- Floor of a small crawling robot's body. Datum: servo axis; x across, y rearward, mm.
- Servo, 28.5 wide, stands through the part's level from y -11.25 to 35.25. Its two side bars lie on top, on M2 screws at x ±16.75, y 10, 22 and 38.
- Two carriages, 12 x 17.4, at x ±11, y 100, tops level with the part's top. Their bridge takes M2 screws at x ±20, y 94.5 and 105.5.
- Rails 5 wide on x ±11 slide from y 42.5 rearward, their tops 2 below the part's top.
- Ten M2 studs enter together from below: x ±16.75, y 43.75 and 84.25; x ±38, y 54 and 74; x ±31, y 89.5. Two M2 screws at x ±31, y 110.5.
- A 68 x 35 battery lies across at y 64.
- 100 N on the lid comes down the four inner posts and the two at x -38.
- Ten a year.

Every interface lies on one level, so this is a single flat plate, laser-cut from 2.5 mm 6061-T6. At that thickness it reaches 0.5 mm below the rail tops, so it must be open above them. The side ribs, 4.8 wide at x ±16.75, leave 0.85 mm beside each rail. One crossbar from y 36 to 41 ties them, 0.75 behind the servo and 1.5 ahead of the rails. At the back the ribs spread into a fork that clears the carriages by 0.6.

With a hand near the middle, 17 N on each post, the worse rib, taken as a beam from y 38 to 94.5, sees about 560 N mm. On 5 mm³ that is 112 MPa. The two outer posts also twist it, which brings the total to about 140 MPa, and the alloy takes that. Two splayed arms a side carry the battery and the end posts.

The stud holes get 2.4 mm, because ten studs have to find their holes at once. Each wing also has a 3 mm hole at its outer end.

CAD program (FreeCAD, mm):

```python
"""Chassis."""

import FreeCAD as App
import Part
from FreeCAD import Vector

LINK = 100  # from the servo's axis back to the carriages' middle
MEDIUM = 2.5
M2_CLEAR = 2.2
M2_WIDE = 2.4
SERVO_W = 28.5
BRACKET_T = 5
PRONG_Y = (10, 22)
TAIL_Y = 38
SIDE_X = (SERVO_W + BRACKET_T) / 2
CAGE_Y, CAGE_LONG, CAGE_X, CAGE_END = 64, 20.25, 38, 10  # battery's middle; its side posts and end posts from there
FRONT_Y, BACK_Y = CAGE_Y - CAGE_LONG, CAGE_Y + CAGE_LONG
BOARD_Y = LINK
BOARD_HOLE = (31, 10.5)
FORK_X, FORK_Y, FORK_KNEE = 20, (BOARD_Y - 5.5, BOARD_Y + 5.5), 90
RIB, CROSSBAR, WING_ROOT, OUTRIGGER_HOLE = 4.8, (36, 41), 3.5, 3
SIDES = (-1, 1)
INNER_POSTS = [(s * SIDE_X, y) for y in (FRONT_Y, BACK_Y) for s in SIDES]
END_POSTS = [(s * CAGE_X, CAGE_Y + t * CAGE_END) for s in SIDES for t in SIDES]  # the last two, on the lead side, carry no column
BOARD_HOLES = [(s * BOARD_HOLE[0], t * BOARD_HOLE[1]) for t in SIDES for s in SIDES]
BOARD_POSTS = [(x, BOARD_Y + y) for x, y in BOARD_HOLES]
COLUMNS = INNER_POSTS + END_POSTS[:2]
OPEN_POSTS = END_POSTS[2:]
GUARD_STUDS = COLUMNS + BOARD_POSTS[:2]
GUARD_POSTS = GUARD_STUDS + OPEN_POSTS
PRONG_HOLES = [(s * SIDE_X, y) for s in SIDES for y in PRONG_Y]
TAIL_HOLES = [(s * SIDE_X, TAIL_Y) for s in SIDES]
FORK_HOLES = [(s * FORK_X, y) for s in SIDES for y in FORK_Y]


def strut(a, b, width):
    """A rib with round ends."""
    a, b = Vector(*a), Vector(*b)
    along = (b - a).normalize() * (width / 2)
    across = Vector(-along.y, along.x, 0)
    outline = [
        Part.LineSegment(a - across, b - across),
        Part.Arc(b - across, b + along, b + across),
        Part.LineSegment(b + across, a + across),
        Part.Arc(a + across, a - along, a - across),
    ]
    return Part.Face(Part.Wire([g.toShape() for g in outline])).extrude(Vector(0, 0, MEDIUM))


def inside_corners(plate):
    """The upright edges at which a flat plate's outline turns into its metal."""
    floor, found = min(plate.Faces, key=lambda f: f.CenterOfMass.z), []
    for corner in [e for e in plate.Edges if e.BoundBox.ZLength > MEDIUM / 2]:
        middle = corner.CenterOfMass
        at = Vector(middle.x, middle.y, 0)
        ways = [
            edge.tangentAt(end) * way
            for edge in floor.Edges
            for end, way in ((edge.FirstParameter, 1), (edge.LastParameter, -1))
            if (edge.valueAt(end) - at).Length < 1e-3
        ]
        between = ways[0] + ways[1]
        if between.Length > 0.2 and not plate.isInside(middle + between.normalize() * 0.05, 1e-6, True):
            found.append(corner)
    return found


def holes(places, d):
    """Drills for round holes."""
    return [Part.makeCylinder(d / 2, MEDIUM, Vector(x, y, 0)) for x, y in places]


corner_x, (front, back) = BOARD_HOLE[0], (BOARD_Y - BOARD_HOLE[1], BOARD_Y + BOARD_HOLE[1])

rail = strut((SIDE_X, PRONG_Y[0]), (SIDE_X, BACK_Y), RIB)
ribs = []
for t in SIDES:  # wing under the battery
    ribs.append(strut((SIDE_X, CAGE_Y + t * WING_ROOT), (CAGE_X, CAGE_Y + t * CAGE_END), RIB))
ribs.append(strut(*OPEN_POSTS, RIB))
boss = Part.makeCylinder(OUTRIGGER_HOLE, MEDIUM, Vector(CAGE_X, CAGE_Y, 0))
ribs.append(boss.rotated(Vector(CAGE_X, CAGE_Y, 0), Vector(0, 0, 1), 90))  # keeps the seam inside the rib
fork = [(SIDE_X, BACK_Y), (FORK_X, FORK_KNEE), (FORK_X, FORK_Y[1]), (corner_x, back)]  # clears the carriages, takes their bridge and the two rear screws
for a, b in zip(fork, fork[1:]):
    ribs.append(strut(a, b, RIB))
gusset = [(SIDE_X, BACK_Y), (corner_x, front), (FORK_X, FORK_Y[0])]
web = Part.makePolygon([Vector(*p) for p in gusset + gusset[:1]])
ribs.append(Part.Face(web).extrude(Vector(0, 0, MEDIUM)))
for a in gusset[::2]:
    ribs.append(strut(a, gusset[1], RIB))
half = rail.multiFuse(ribs).removeSplitter()

# the rails turn back 1.5 short of it
crossbar = Part.makeBox(2 * SIDE_X, CROSSBAR[1] - CROSSBAR[0], MEDIUM, Vector(-SIDE_X, CROSSBAR[0], 0))
chassis = half.multiFuse([half.mirror(Vector(0, 0, 0), Vector(1, 0, 0)), crossbar]).removeSplitter().Solids[0]

corners = [e for e in inside_corners(chassis) if abs(e.CenterOfMass.x) > SIDE_X or e.CenterOfMass.y > CAGE_Y]
chassis = chassis.makeFillet(1, corners)

drills = holes([(s * CAGE_X, CAGE_Y) for s in SIDES], OUTRIGGER_HOLE)
drills += holes(PRONG_HOLES + TAIL_HOLES + FORK_HOLES + BOARD_POSTS[2:], M2_CLEAR)
drills += holes(GUARD_POSTS, M2_WIDE)  # the ten studs enter all at once
result = chassis.cut(drills)
Part.show(result)
```
